A drone's hollow rotor arm is open underneath and needs a cover that also supports the parts inside. Datum: hinge axis; x outward, z up, arm level.

- Opening at z 3: 11 mm wide from x -8, ending in an 11 mm radius about x 86.5, with 8 mm fillets where the sides meet it. Hinge lugs fill x ±3.1, y 4.7 to 6.5 on both sides.
- Shell bosses with pilots: x 3.5 and 45.5 (face z 5.6), x 98.3 (z 5.3; below it the shell's wall is notched, 3.6 mm wide). Two 1.4 mm holes at x 75.1, y ±4.4.
- Motor: 8.5 x 20 mm, x 53.4 to 73.4, axis z 11, gripped from above; gives off 2.2 W to air blown in above it.
- Lower shaft bush: 4 x 2.5 mm, at x 86.5, from z 4; must align with one in the shell.
- A sliding bolt (underside z 6.6) and a 3 mm spring (axis z 10.2, x 29 to 43) need support.
- Two 1 mm leads leave near x -3.5.
- Folded, the arm rests on a column corner at z 1.2, x 68 to 77.
- 160,000 a year.

One ABS moulding does all these jobs, because every feature stands square on a 1 mm plate and needs no slide. The plate sits inside the shell's wall with 0.1 mm of play, notched for lugs and leads.

Two ribs, hollowed to the can's 8.5 mm, close under the motor, and a lip at each end keeps it from sliding. Between the ribs two slots, 7 x 2.6 mm, let the cooling air out. A third opens through the resting pad. Low ribs beside the slots make up for the material lost.

The bush is pressed into a 3.95 mm seat. Screw holes alone would let it wander, so two 1.3 mm dowels enter the shell's holes with 0.1 mm of play.

Narrow rails carry bolt and spring. The pad is 1.8 mm high, which brings it to z 1.2. Two screws sit in recessed cups, and a smaller one holds the tip's raised ear.

The part in CadQuery (millimetres):

```python
"""Arm cover."""

import math
import cadquery as cq

WALL = 1.1
RIB = 1.0
DRAFT, RIB_DRAFT = 1.0, 0.6
GAP = 0.1  # between mouldings that sit in each other
CLEAR = 1.9
HEAD_ROOM = 3.6
CUP_D = 5.6
SMALL_CLEAR = 1.5
SMALL_HEAD_ROOM = 3.2
ARM_L = 86.5
ARM_W = 13
ARM_HEEL = -9
ARM_BOTTOM = 3
ARM_WALL = 1.0
COVER_TOP = ARM_BOTTOM + ARM_WALL
POD_R, NECK_R = 12, 7
LUG_R, LUG_T = 3.1, 1.8
OUTLET_L, OUTLET_W, STRINGER_H = 7, 6.2, 2.2  # air slots in the cover, and the ribs beside them
SHAFT_HOLE = 2.5
TIP_X = ARM_L + 11.8
TIP_D = 3.2
EAR_Z = 4.3  # seat of the tip screw
ARM_SCREWS_X, ARM_SCREW_Z = (3.5, 45.5), 4.6
PAD_X, PAD_W, PAD_H = (68.5, 77), 8, 1.8
SADDLES_X, SADDLE_W, JAW_L, LIP_TOP = (57.9, 67.1), 9.4, 1.5, 8.4
DOWEL_AT = (75.1, 4.4)
DOWEL_D = 1.3
DOWEL_L = 2.5
DOWEL_BOSS = 3
LEAD_Y = 3.6
LEAD_EXIT = (-5.5, -1.5)
LATCH_TRAVEL = 5.8
SLIDE_PLAY = 0.2
BOLT_Z = (6.6, 9)
RISER_X = 7.5
SPRING_X = (29, 43.2)
SPRING_Z = 10.2
SPRING_D = 3
MOTOR_D = 8.5
MOTOR_L = 20
MOTOR_X = 73.4
MOTOR_Z = 11
BUSH_L = 2.5
BUSH_SEAT = 3.95
BUSH_BOSS_D = 6.2


def both(half):
    return (-half, half)


def slope(height, angle):
    return height * math.tan(math.radians(angle))


def rib(x, y, z0, z1, at=(0, 0), corner=0):
    """A drafted rib, pad or pocket between the limits x and y, with its root on z0."""
    outline = cq.Sketch().rect(abs(x[1] - x[0]), abs(y[1] - y[0]))
    if corner:
        outline = outline.vertices().fillet(corner).reset()
    centre = (at[0] + sum(x) / 2, at[1] + sum(y) / 2, z0)
    root = cq.Plane(origin=centre, xDir=(1, 0, 0), normal=(0, 0, math.copysign(1, z1 - z0)))
    return cq.Workplane(root).placeSketch(outline).extrude(abs(z1 - z0), taper=RIB_DRAFT)


def post(d, z0, z1, at=(0, 0), draft=RIB_DRAFT):
    """A drafted boss or cored hole that is d across at its tip, z1."""
    height = abs(z1 - z0)
    return cq.Solid.makeCone(
        d / 2 + slope(height, draft), d / 2, height,
        cq.Vector(at[0], at[1], z0), cq.Vector(0, 0, math.copysign(1, z1 - z0)),
    )


def bore(d, z0, z1, at=(0, 0)):
    """A plain hole from its mouth at z0 to z1."""
    return cq.Solid.makeCylinder(
        d / 2, abs(z1 - z0),
        cq.Vector(at[0], at[1], z0), cq.Vector(0, 0, math.copysign(1, z1 - z0)),
    )


def arm_plan(inset):
    heel, half_w, pod_r = ARM_HEEL + inset, ARM_W / 2 - inset, POD_R - inset
    neck_r = NECK_R + inset
    # centre of the neck's fillet, from the centre of the pod
    neck_y = half_w + neck_r
    neck_x = math.sqrt((pod_r + neck_r) ** 2 - neck_y**2)
    share = pod_r / (pod_r + neck_r)
    pod_x, pod_y = ARM_L - neck_x * share, neck_y * share
    return (
        cq.Workplane("XY", origin=(0, 0, ARM_BOTTOM))
        .moveTo(heel, -half_w)
        .lineTo(ARM_L - neck_x, -half_w)
        .tangentArcPoint((pod_x, -pod_y), relative=False)
        .threePointArc((ARM_L + pod_r, 0), (pod_x, pod_y))
        .tangentArcPoint((ARM_L - neck_x, half_w), relative=False)
        .lineTo(heel, half_w)
        .close()
    )


def motor_seat(d):
    """Through both saddles."""
    return (
        cq.Workplane("YZ", origin=(SADDLES_X[0] - RIB, 0, MOTOR_Z))
        .circle(d / 2)
        .extrude(SADDLES_X[1] - SADDLES_X[0] + 2 * RIB)
    )


def make_arm_cover():
    """Shuts the arm from below; carries the latch, cradles the motor and holds the lower bush"""
    rear, under_bolt = MOTOR_X - MOTOR_L - 2 * GAP, BOLT_Z[0] - SLIDE_PLAY
    cover = arm_plan(ARM_WALL + GAP).extrude(COVER_TOP - ARM_BOTTOM, taper=DRAFT)
    for side in (-1, 1):  # notches for the lugs and the motor leads
        cover = cover.cut(rib(both(LUG_R + 2 * GAP), (side * (ARM_W / 2 - LUG_T - 2 * GAP), side * ARM_W), ARM_BOTTOM, COVER_TOP))
        cover = cover.cut(rib(LEAD_EXIT, (side * (LEAD_Y - RIB), side * ARM_W), ARM_BOTTOM, COVER_TOP))

    # rails under the bolt and the spring
    cover = (
        cover
        .union(rib((ARM_HEEL + ARM_WALL + 2 * GAP, ARM_SCREWS_X[0] - CUP_D / 2 + 0.4), both(WALL / 2), COVER_TOP, under_bolt))
        .union(rib((ARM_SCREWS_X[0] + CUP_D / 2 - 0.4, RISER_X + LATCH_TRAVEL + 2), both(WALL / 2), COVER_TOP, under_bolt))
        .union(rib((SPRING_X[0] - 2, SPRING_X[1]), both(WALL / 2), COVER_TOP, SPRING_Z - SPRING_D / 2 - GAP))
    )

    # hollow posts, whose floors take the screws' heads
    for x in ARM_SCREWS_X:
        cover = (
            cover
            .union(post(CUP_D, ARM_BOTTOM + WALL / 2, ARM_SCREW_Z + RIB, (x, 0)))
            .cut(post(HEAD_ROOM, ARM_BOTTOM, ARM_SCREW_Z, (x, 0)))
            .cut(bore(CLEAR, ARM_SCREW_Z + RIB, ARM_SCREW_Z, (x, 0)))
        )

    # saddles that close under the motor, its end lips, the dowels, and the air's way out
    for x in SADDLES_X:
        cover = cover.union(rib(both(0.7), both(SADDLE_W / 2), COVER_TOP, MOTOR_Z - JAW_L - 3 * GAP, (x, 0)))
    cover = cover.cut(motor_seat(MOTOR_D))
    for x in ((rear - WALL, rear), (MOTOR_X, MOTOR_X + WALL)):
        cover = cover.union(rib(x, both(MOTOR_D / 4), COVER_TOP, LIP_TOP))
    for y in both(DOWEL_AT[1]):
        cover = cover.union(post(DOWEL_D, COVER_TOP, COVER_TOP + DOWEL_L, (DOWEL_AT[0], y)))
    for y in both((OUTLET_W + RIB) / 4):
        cover = cover.cut(rib(both(OUTLET_L / 2), both((OUTLET_W - RIB) / 4), COVER_TOP, ARM_BOTTOM, (sum(SADDLES_X) / 2, y), corner=0.5))
    for side in (-1, 1):
        cover = cover.union(
            rib(
                (ARM_SCREWS_X[1] - CUP_D / 2, DOWEL_AT[0] - DOWEL_BOSS / 2 - 3 * GAP),
                (side * (SADDLE_W / 2 - RIB / 2), side * (SADDLE_W / 2 + RIB / 2)),
                COVER_TOP,
                COVER_TOP + STRINGER_H,
            )
        )

    # the pad that rests on the column, round the last air slot
    cover = (
        cover
        .union(rib(PAD_X, both(PAD_W / 2), ARM_BOTTOM, ARM_BOTTOM - PAD_H, corner=0.5))
        .cut(rib((PAD_X[0] + RIB, PAD_X[1] - RIB), both(PAD_W / 2 - RIB), ARM_BOTTOM - PAD_H, ARM_BOTTOM))
        .cut(rib((PAD_X[0] + RIB + GAP, MOTOR_X - RIB / 2), both(PAD_W / 2 - RIB - GAP), COVER_TOP, ARM_BOTTOM))
    )

    # boss for the lower bush
    bush, bush_top = (ARM_L, 0), COVER_TOP + BUSH_L - 0.2
    cover = (
        cover
        .union(post(BUSH_BOSS_D, COVER_TOP, bush_top, bush))
        .cut(bore(BUSH_SEAT, bush_top, COVER_TOP, bush))
        .cut(post(BUSH_SEAT, bush_top, bush_top - 0.3, bush, draft=45))
        .cut(bore(SHAFT_HOLE, ARM_BOTTOM, COVER_TOP, bush))
    )

    # raised ear for the tip screw
    tip = (TIP_X, 0)
    return (
        cover
        .union(rib((-SMALL_HEAD_ROOM / 2 - WALL, TIP_D / 2), both(TIP_D / 2), ARM_BOTTOM, EAR_Z + RIB, tip, corner=1))
        .cut(rib((-SMALL_HEAD_ROOM / 2, TIP_D), both(TIP_D / 2 + GAP), ARM_BOTTOM, EAR_Z, tip))
        .cut(bore(SMALL_CLEAR, EAR_Z, EAR_Z + RIB, tip))
    )


result = make_arm_cover()
```
